- Upright at the edge of a cabinet's side frame, between a corner leg and a thin panel. It also carries the bearers of the boards inside.
- Measure from the frame's foot, the leg's face and the frame's inner face.
- The leg has a groove 7.2 wide and 13 deep, its middle 9.5 from the inner face.
- A top rail, 19 thick, crosses at 732.
- The panel, 6 thick and flush inside, has its near edge 54.5 from the leg. A low rail laps in behind the same edge, also 6 thick, and reaches to 54.2.
- Bearer strips, 19 thick, are screwed on at heights 35, 366 and 697, all 32 from the leg, with 4 x 30 screws. Worst load is 50 N down on one of them.
- Some stand left of a panel and some right. Three are needed a year.

One piece should do for both hands, so everything on it is symmetrical about the middle of its length.

It is sawn from 19 mm planed oak, 732 x 76. A tongue 7 thick and 12 long is routed along one edge. It leaves 0.2 across the groove for glue and 1 at the bottom, so the shoulder closes on the leg. The other edge has a rebate 10 wide and 6 deep on the inner face, for panel and low rail. It runs right through, which needs no stopped cut.

Three pilot holes of 2.8 lie 32 from the shoulder, at the centre and 331 to each side. A 30 mm screw through a 19 mm strip enters by 11, so they are 13 deep, and about 5 of wood stays over the drill's point. Turned end for end, the stile fits the other side.

The part in build123d (millimetres):

```python
"""Side stile. Lies along x with the middle of its length on x = 0, so the frame's foot is at x = -366 or, turned end for end, at x = 366. The shoulder, on the leg's face, is y = 0, and the inner face z = 0."""

import functools
from build123d import *

BOARD = 19  # planed oak
PANEL_T = 6
PLY = 12
TONGUE_T, TONGUE_L = 7, 12
REBATE = 10
LEDGE_Z = 955
LEG_H = LEDGE_Z - BOARD
TOP_RAIL_H = 136
BOTTOM_RAIL_H = 62
STILE_W = 64
FRAME_FOOT = 68
RAIL_Z = LEG_H - TOP_RAIL_H
STILE_L = RAIL_Z - FRAME_FOOT
FLOOR_Z = FRAME_FOOT + BOTTOM_RAIL_H
CLEAT_H = 30
CLEAT_Z = FLOOR_Z - PLY - CLEAT_H / 2
RUNNER_Z = FRAME_FOOT + RAIL_Z - CLEAT_Z
ON_EDGE = (Align.CENTER, Align.MIN, Align.MIN)
UP = Vector(0, 0, 1)


def slab(x0, x1, y0, y1, z0, z1):
    return Solid.make_box(abs(x1 - x0), abs(y1 - y0), abs(z1 - z0), Plane((min(x0, x1), min(y0, y1), min(z0, z1))))


def rod(start, way, d, length):
    return Solid.make_cylinder(d / 2, length, Plane(origin=start, z_dir=way))


def drilled(start, way, d, depth):
    """A blind hole with the drill's point."""
    end = Vector(start) + Vector(way) * depth
    return rod(start, way, d, depth).fuse(Solid.make_cone(d / 2, 0, 0.3 * d, Plane(origin=end, z_dir=way)))


SHOULDER = (BOARD - TONGUE_T) / 2


def pilots(points, way, d, depth):
    return [drilled(p, way, round(0.7 * d, 1), depth) for p in points]


def tongued_stile(length, wide):
    """The tongue lies at -y."""
    with BuildPart() as stile:
        Box(length, wide, BOARD, align=ON_EDGE)
        add(slab(-length / 2, length / 2, -TONGUE_L, 0, SHOULDER, SHOULDER + TONGUE_T))
    return stile.part


@functools.cache
def make_edge_stile():
    with BuildPart() as stile:
        add(tongued_stile(STILE_L, STILE_W))
        with Locations((0, STILE_W - REBATE)):
            Box(STILE_L, REBATE, PANEL_T, align=ON_EDGE, mode=Mode.SUBTRACT)
    return stile.part


with BuildPart() as stile:
    add(make_edge_stile())
    add(pilots([(s * (RUNNER_Z - CLEAT_Z) / 2, STILE_W / 2, 0) for s in (-1, 0, 1)], UP, 4, 13), mode=Mode.SUBTRACT)

result = stile.part
```
